- Grip for pulling a sheet aluminium cover off a machine and carrying it; there are two on each cover.
- The cover with all that is fixed to it weighs about 6.5 kg. One hand may have to take all of it, 64 N, upwards or forwards.
- Datum: the cover's flat top, 1.9 thick. The handles stand on a ledge in front of an upright hood wall.
- The line of the left handle's feet is 35 in front of that wall, on a ledge 68 deep. The right one's is 12 in front, on a ledge 24 deep at its middle.
- Gloved hands, cleanroom; no crevices that hold dirt.
- 720 a year.

Two places with very different room have to take the same grip, and the narrow one rules. A plain upright bow of 8 mm rod would fit the 24 mm ledge. But it would leave only about 8 mm to the hood there, too little to hook a gloved finger behind the bar, and 23 less than the 31 mm on the left. So the bow leans forward: its bar stands 23 ahead of its feet, which are cut to the slope. That leaves 31 mm to the hood on the right and 54 on the left. On the right the bar's front stands 15 out past the ledge's edge. An upward pull bends each leg with only 32 x 23 / (π x 8³ / 32) = 15 N/mm².

The legs are 104 apart, which leaves 96 between them for four gloved fingers. The bar's middle is 48 above the cover, with 44 clear beneath it. Both corners are bent to a radius of 16 on the centre line, twice the rod's thickness.

A forward pull of 64 N bends each leg at its foot with 32 x 48 / (π x 8³ / 32) = 31 N/mm². Welding softens 5052 there to a yield of about 65, so it holds.

The rod is the cover's own alloy, so it welds straight on. That leaves no screws to loosen and no gaps, and both are painted together.

CAD program (build123d, mm):

```python
"""Cover handle."""

import math
from build123d import *

HANDLE_W = 104
HANDLE_D = 8
HANDLE_LEAN = 23  # the bar stands so far ahead of the feet, which leaves a gloved hand room at the hood


def filleted(points, radii, closed):
    """A wire through the points, with each corner rounded by its radius."""
    points, stops = [Vector(p) for p in points], []
    for k, (p, r) in enumerate(zip(points, radii)):
        if not r or not closed and k in (0, len(points) - 1):
            stops.append([p])
            continue
        a, b = (points[k - 1] - p).normalized(), (points[(k + 1) % len(points)] - p).normalized()
        half = math.acos(a.dot(b)) / 2
        stops.append([p + a * (r / math.tan(half)), p + (a + b).normalized() * (r / math.sin(half) - r), p + b * (r / math.tan(half))])
    edges = []
    for k, stop in enumerate(stops):
        if len(stop) == 3:
            edges.append(Edge.make_three_point_arc(*stop))
        onward = stops[(k + 1) % len(stops)][0]
        if (closed or k + 1 < len(stops)) and (onward - stop[-1]).length > 1e-6:
            edges.append(Edge.make_line(stop[-1], onward))
    return Wire(edges)


def disc(d, u=0, v=0):
    return Face(Wire.make_circle(d / 2, Plane((u, v, 0))))


def ring(outside, inside):
    return Face(Wire.make_circle(outside / 2), [Wire.make_circle(inside / 2)])


def tube(path, d, wall=0):
    start = Plane(path.position_at(0), z_dir=path.tangent_at(0))
    sweep(start * (ring(d, d - 2 * wall) if wall else disc(d)), path)


def centre_line(points, radius):
    return filleted(points, [radius] * len(points), False)


def cover_handle_path():
    """It leans forward, toward -y; its ends reach under the cover's top, where they are cut off."""
    half, under = HANDLE_W / 2, HANDLE_D / 2
    back = HANDLE_LEAN * under / 48
    return centre_line([(-half, back, -under), (-half, -HANDLE_LEAN, 48), (half, -HANDLE_LEAN, 48), (half, back, -under)], 2 * HANDLE_D)


with BuildPart() as handle:
    tube(cover_handle_path(), HANDLE_D)
    extrude(disc(2 * HANDLE_W), amount=-HANDLE_D, mode=Mode.SUBTRACT)  # the feet lie flat on the cover

result = handle.part
```
